This panel closes the right side of a greenhouse robot's trolley, keeping hands off the chain drive and splashes off the battery bay. Lengths are from the trolley's middle, positive to the rear; heights are from the floor.

- Frame pipes take M4 screws at ±295, heights 74 and 214.
- Corner posts begin at ±406. The deck lies on top at 228; the posts' feet are at 62.
- Pipes of 28 mm pass through at ±372, height 180, and axles of 20 mm at -250 and 340, height 106.
- A fitter must reach the fuse (128 to 196) and the motor's chain wheel (242, height 142). An existing cover, 286 x 88, closes that opening with two M4 screws 266 apart, centred at 180, height 130.
- A laser sensor inside looks out at -380, height 98. Its window, 16 mm high and 7 wide, dips 32° toward the rail. Its bracket takes M4 screws from outside at -362, heights 98 and 120.
- 30 a year, in damp air.

The panel carries no load beyond its cover and a small sensor, so 2 mm 5052 sheet is enough. Every feature is an outline or a hole, which suits one laser cut with no tooling. The edges are broken and the sheet is powder coated.

It measures 808 x 163 mm and stops 2 mm short of the corner posts. The pipes and axles get holes 4 mm larger than themselves. They can be closed holes, because pipes and axles are slid in from the side after the panel is on.

The access window is 246 x 76 mm and runs from 57 to 303, so it takes in both the fuse and the motor's chain wheel. The cover overlaps it by 20 mm at the ends and 6 above and below. Two millimetres is too thin for a good M4 thread, so the cover's screws go into clinch nuts in 5.4 mm holes. The sensor looks out through an upright slot, 14 mm wide and 24 high. A plain 14 mm hole is too small: along the 32° dip it passes only 14 x cos 32° - 2 x sin 32° = 10.8 mm of the window's 16. The slot passes 24 x cos 32° - 2 x sin 32° = 19.3 mm, so the whole window sees out.

The model, in OpenSCAD:

```openscad
// Right panel, lying on its inner face: x runs to the rear and y up, from the trolley's middle at floor level.

$fn = 96;

SIDES = [-1, 1];
CLEAR_4 = 4.5;  // ISO 273 medium clearance hole
CLINCH_4 = 5.4;  // shank of self-clinching nuts
PIPE = 28;
PIPE_R = PIPE / 2;
JOINT_L = 20;
REACH = PIPE_R + JOINT_L;  // from a pipe's middle to the end of the pipe that butts on it
FRAME_X = 138;
END_Y = 420;
FOOT_Z = 62;
LOW_Z = 74;
TOP_Z = 214;
DECK_Z = TOP_Z + PIPE_R;
SKIN = 2;
OUTER_Y = 372;
OUTER_Z = TOP_Z - REACH;
DECK_SCREW_Y = 295;
GAUGE = 600;
AXLE_Y = [-250, 340];
AXLE_Z = 106;
GROOVE_D = 168;
AXLE_D = 20;
HATCH = [246, 76];  // for the drive and the fuse
HATCH_Y = 180;
HATCH_Z = 130;
HATCH_SCREWS = 266;
SENSOR = [20, 31, 11];
SENSOR_EYE = [14, 24];  // upright, to clear the sensor's dipped window
SENSOR_AT = [134, -374, 109];
SENSOR_ANGLE_SCREWS = [12, 22];
TRACK_D = 31.8;
SENSOR_DIP = atan2(SENSOR_AT[2] - AXLE_Z + (GROOVE_D + TRACK_D) / 2, GAUGE / 2 - SENSOR_AT[0]);

SIDE_SCREWS = [for (s = SIDES, z = [LOW_Z, TOP_Z]) [s * DECK_SCREW_Y, z]];
HATCH_NUTS = [for (s = SIDES) [HATCH_Y + s * HATCH_SCREWS / 2, HATCH_Z]];
SENSOR_PANEL_SCREWS = [for (s = SIDES)
    [SENSOR_AT[1] + SENSOR_ANGLE_SCREWS[0], SENSOR_AT[2] + s * SENSOR_ANGLE_SCREWS[1] / 2]];

// Round holes
module pierce(d, spots) {
    for (p = spots)
        translate(p)
            circle(d = d);
}

module window(size, spot, r) {
    translate(spot)
        offset(r = r)
            square([size[0] - 2 * r, size[1] - 2 * r], center = true);
}

module blank(xs, ys, r) {
    window([xs[1] - xs[0], ys[1] - ys[0]], [(xs[0] + xs[1]) / 2, (ys[0] + ys[1]) / 2], r);
}

linear_extrude(height = SKIN)
    difference() {
        blank((END_Y - PIPE_R - 2) * SIDES, [FOOT_Z + 3, DECK_Z], 3);
        pierce(PIPE + 4, [for (s = SIDES) [s * OUTER_Y, OUTER_Z]]);
        pierce(AXLE_D + 4, [for (y = AXLE_Y) [y, AXLE_Z]]);
        pierce(CLEAR_4, SIDE_SCREWS);
        window(HATCH, [HATCH_Y, HATCH_Z], 2);
        pierce(CLINCH_4, HATCH_NUTS);
        window(
            SENSOR_EYE,
            [SENSOR_AT[1] - SENSOR[2] / 2,
             SENSOR_AT[2] - (FRAME_X + PIPE_R - SENSOR_AT[0]) * tan(SENSOR_DIP)],
            3
        );
        pierce(CLEAR_4, SENSOR_PANEL_SCREWS);
    }
```
